This lever carries the plastic handle of a circuit breaker and turns 28° on two 4 mm studs, which stand 2 mm inward from side plates 30.4 mm apart. From the studs' axis, with the lever upright and ON forward, the handle's 12.8 mm wide seat lies 33 mm up and takes an ST2.9 screw from below, two springs of 1.7 mm wire hook in at the same height 8 mm either side of the middle, and a 3.02 mm cross pin that resets the mechanism sits 7.3 mm forward and 26.3 mm up; the lever stops at ON on 6 mm sleeves centred 9.5 mm forward and 20.5 mm up, and past OFF on a 4 mm pin 10 mm back and 22 mm up. The springs reach 13.3 mm from the middle and pull 130 N each at OFF and 147 N as the mechanism snaps over, a hand pushes with 100 N at 57 mm, and 100,000 are made a year.

The springs end 13.3 mm from the middle and the side plates begin at 15.2 mm, so each leg has 1.9 mm. A U of 1.5 mm sheet, 30 mm wide outside, fits there with 0.2 mm to spare on both faces and leaves the middle open for the springs.

The bridge is 12.6 mm wide, so the handle's seat keys on it, and it is countersunk from below for the screw. Each spring hooks through a pair of 3.6 mm holes, over the 2 mm web between them. Across those holes 5.4 mm of width is left, and the pull acts 6.25 mm from the leg: 147 x 6.25 / 2.03 = 453 MPa if the legs gave no help. Soft C45 would yield, so the lever is hardened and tempered after the progressive die.

Both stops meet straight edges of the legs. The eyes for the reset pin are honed in line to 3 mm after hardening, which gives the 3.02 mm pin a press fit.

CAD program (OpenSCAD, mm):

```openscad
// Handle lever.

$fn = 96;
eps = 0.01;

SHEET = 1.5;
PLAY = 0.1;
LEVER = [2.3, 29];
CRADLE = [18.2, 45];
OFF = 5.5;
SWING = 25.5;
PIN_D = 3;
SHOULDER_D = 4;
SLEEVE_D = 6;
LEVER_X = 15;
LEVER_R = 2.25;
LEVER_BACK = -8;
BRIDGE_W = 12.6;
BRIDGE_Z = 33;
RESET = [7.3, 26.3];
SPRING_X = 8;
HOOK_Y = 2.8;
HOOK_D = 3.6;
SCREW_D = 3.1;
SINK_D = 5.5;

// The point as seen from the origin of a frame that is turned by the angle.
function seen_from(origin, point, angle = 0) =
    let (v = point - origin)
    [v.x * cos(angle) + v.y * sin(angle), v.y * cos(angle) - v.x * sin(angle)];

ON_EDGE = seen_from(LEVER, CRADLE, OFF - SWING).x - SLEEVE_D / 2;  // at ON the lever lies against the cradle's sleeves
LEG_Z = BRIDGE_Z - SHEET - LEVER_R;
// Each corner is [x, y] or [x, y, radius].
LEVER_OUTLINE = [
    [-BRIDGE_W / 2, LEG_Z], [-BRIDGE_W / 2, 27.5, 1], [LEVER_BACK, 25.5, 2], [LEVER_BACK, 17, 5],
    [-4, -4.4, 4.3], [4, -4.4, 4.3], [ON_EDGE, 14, 5], [ON_EDGE, 22.7, 2.5],
    [10.5, 24.2, 2.5], [10.5, LEG_Z, 2.5], [BRIDGE_W / 2, LEG_Z]
];

function unit(v) = v / norm(v);
function xy(p) = [p.x, p.y];

// The points of an arc that rounds the corner p between its neighbours a and b.
function rounded(a, p, b, r) =
    let (
        u = unit(a - p),
        v = unit(b - p),
        half = acos(u * v) / 2,
        centre = p + unit(u + v) * r / sin(half),
        start = p + u * r / tan(half) - centre,
        from = atan2(start.y, start.x),
        turn = (180 - 2 * half) * sign(u.y * v.x - u.x * v.y),
        steps = max(1, ceil(abs(turn) * $fn / 360))
    )
    [for (i = [0 : steps]) centre + r * [cos(from + turn * i / steps), sin(from + turn * i / steps)]];

// A polygon with its corners rounded.
module outline(corners) {
    n = len(corners);
    polygon([
        for (i = [0 : n - 1])
            let (p = corners[i])
            each len(p) < 3
                ? [p]
                : rounded(xy(corners[(i + n - 1) % n]), xy(p), xy(corners[(i + 1) % n]), p[2])
    ]);
}

// The edge view of the bridge and the tops of its legs, bent with the inside radius LEVER_R.
module strip() {
    inside = LEVER_X - SHEET;
    outline([
        [-LEVER_X, LEG_Z - 1],
        [-inside, LEG_Z - 1],
        [-inside, BRIDGE_Z - SHEET, LEVER_R],
        [inside, BRIDGE_Z - SHEET, LEVER_R],
        [inside, LEG_Z - 1],
        [LEVER_X, LEG_Z - 1],
        [LEVER_X, BRIDGE_Z, LEVER_R + SHEET],
        [-LEVER_X, BRIDGE_Z, LEVER_R + SHEET]
    ]);
}

// A flat piece about its middle plane; each hole is a centre and a diameter.
module stamping(corners, thickness, holes = []) {
    linear_extrude(thickness, center = true)
        difference() {
            outline(corners);
            for (hole = holes)
                translate(hole[0])
                    circle(d = hole[1]);
        }
}

leg = LEVER_X - SHEET / 2;

difference() {
    union() {
        rotate([90, 0, 0])
            linear_extrude(BRIDGE_W, center = true)
                strip();
        for (x = [-leg, leg])
            translate([x, 0, 0])
                rotate([90, 0, 90])
                    stamping(LEVER_OUTLINE, SHEET, [[[0, 0], SHOULDER_D + PLAY], [RESET, PIN_D]]);
    }

    translate([0, 0, BRIDGE_Z - SHEET]) {
        // screw hole, countersunk from below
        translate([0, 0, -1])
            cylinder(d = SCREW_D, h = SHEET + 2);
        translate([0, 0, -eps])
            cylinder(r1 = SINK_D / 2 + eps, r2 = SCREW_D / 2, h = (SINK_D - SCREW_D) / 2 + eps);

        // spring hooks
        for (x = [-SPRING_X, SPRING_X], y = [-HOOK_Y, HOOK_Y])
            translate([x, y, -1])
                cylinder(d = HOOK_D, h = SHEET + 2);
    }
}
```
